- Job: end a hollow shaft in a robot's wrist, carry its bevel pinion, and house the front bearing of a thinner shaft inside it.
- Zero is the point where the wrist's axes cross; distances run rearward.
- Bevel pinion: bore Ø40, hub from 47 to 77.5 mm with a 0.5 mm shim at each end, keyway 8 mm wide. It must slide off forward for a change of shim.
- Ball bearing 40 × 68 × 15 mm, from 78 to 93 mm. It takes the rearward thrust of the pinion, about 450 N, and of the inner shaft, about 530 N.
- Inner shaft: bearing of Ø30 outside, from 40 to 58 mm; lip seal of Ø27 outside, from 60 to 65 mm; Ø25 behind that.
- Shaft tube: S355, 40 × 3 mm, front end at 135 mm, joined for good.
- During assembly the shaft's rear bearing, of Ø45 bore, slides on over this end, and the whole shaft passes through a Ø46 bore.
- Torque 65 N m. Runs in grease. 300 a year.

Everything outside must stay under 45 mm and everything inside needs 27 to 30 mm, so the walls are thin and each step has to earn its place.

Outside, the pinion's seat is Ø39.98, a sliding fit. A groove at 44.5 to 46.5 mm takes a circlip that holds the pinion. The circlip also leads the inner shaft's thrust, which comes in at the step at 58 mm, through the pinion to the ball bearing: 530 N on 151 mm² is 3.5 MPa on the groove's side. The bearing's seat is Ø40.01, for a light press, and ends at a Ø44.8 collar that locates the ring. The bearing asks for a shoulder of Ø44.6 at least. A Ø44 collar would be too low: a 0.5 mm chamfer would end its face at Ø43, and the ring's rounded corner can reach as far. The Ø44.8 collar's front edge is broken by only 0.1 mm, so its face reaches Ø44.6, and the rear bearing's Ø45 bore still passes over it.

Inside, the Ø30 bearing seat stops at 58 mm and the bore goes on at 27 mm for the seal. The keyseat starts at 59 mm, behind the wider bore, so 2.5 mm of wall stays under it. The key's force is 65 / 0.02 = 3,250 N. Only 3 mm of its 7 mm height stands in the pinion, so its straight side bears 3,250 / (10 · 3) = 108 MPa there. In this piece's keyseat, 4 mm deep, it bears 3,250 / (10 · 4) = 81 MPa, about a quarter of S355's yield.

A 40 mm spigot fits the tube, with a 2 mm weld chamfer. The piece is turned from S355 bar for welding, and the seats are ground afterwards.

The model, in CadQuery:

```python
"""B shaft end."""

import cadquery as cq

SLIP = 0.02
PRESS = 0.02
FOREARM_LENGTH = 1490
BEARINGS = {"6008": (40, 68, 15), "NKIA 5903": (17, 30, 18)}  # bore, outside, width
HOUSING = BEARINGS["NKIA 5903"][1] - 0.01  # M7, and N7 in aluminium
TUBE = (40, 3, -1355, -320)  # outside, wall, from, to
SPIGOT, SPIGOT_FIT, WELD_CHAMFER = 40, 0.04, 2
CIRCLIP_SHAFT, CIRCLIP_GROOVE, CIRCLIP_WIDTH, CIRCLIP_FACE = 40, 37.5, 2, 46.5
SEAM = TUBE[2] + FOREARM_LENGTH  # the front ends are measured from the wrist centre
B_BEARING, T_BEARING = 78, 40
T_BEARING_END, T_SEAL = T_BEARING + BEARINGS["NKIA 5903"][2], (20, 27, 5)
SLEEVE_START = B_BEARING + BEARINGS["6008"][2]
B_COLLAR, COLLAR_EDGE = 44.8, 0.1  # its face reaches the 44.6 that a 6008 asks for, and the rear bearing's bore of 45 passes over it
COLLAR_END = 110
SIZE = 0.5  # of the chamfers on outer edges

spigot_d = TUBE[0] - 2 * TUBE[1] + SPIGOT_FIT
spigot_end = SEAM + SPIGOT

# corners (diameter, z)
section = [
    (HOUSING, T_BEARING + SIZE),
    (HOUSING + 2 * SIZE, T_BEARING),
    (40 - SLIP - 2 * SIZE, T_BEARING),
    (40 - SLIP, T_BEARING + SIZE),
    (40 - SLIP, B_BEARING - 1),
    (40 + PRESS / 2, B_BEARING),
    (40 + PRESS / 2, SLEEVE_START),
    (B_COLLAR - 2 * COLLAR_EDGE, SLEEVE_START),
    (B_COLLAR, SLEEVE_START + COLLAR_EDGE),
    (B_COLLAR, COLLAR_END - SIZE),
    (B_COLLAR - 2 * SIZE, COLLAR_END),
    (TUBE[0], COLLAR_END),
    # the weld chamfer and the spigot in the tube
    (TUBE[0], SEAM - WELD_CHAMFER),
    (TUBE[0] - 2 * WELD_CHAMFER, SEAM),
    (spigot_d, SEAM),
    (spigot_d, spigot_end - SIZE),
    (spigot_d - 2 * SIZE, spigot_end),
    (T_SEAL[1] + 2 * SIZE, spigot_end),
    (T_SEAL[1], spigot_end - SIZE),
    (T_SEAL[1], T_BEARING_END + SIZE),
    (T_SEAL[1] + 2 * SIZE, T_BEARING_END),
    (HOUSING, T_BEARING_END),
]
shaft = (
    cq.Workplane("XZ")
    .polyline([(d / 2, z) for d, z in section])
    .close()
    .revolve(360, (0, 0), (0, 1))
)

width, height, length, floor, middle = 8, 7, 18, 16, 68
keyseat = (
    cq.Workplane("YZ", origin=(floor, 0, middle))
    .slot2D(length, width, 90)
    .extrude(height)
)

circlip_groove = (
    cq.Workplane("XY", origin=(0, 0, CIRCLIP_FACE - CIRCLIP_WIDTH))
    .circle((CIRCLIP_SHAFT + 2) / 2)
    .circle(CIRCLIP_GROOVE / 2)
    .extrude(CIRCLIP_WIDTH)
)

result = shaft.cut(keyseat).cut(circlip_groove)
```
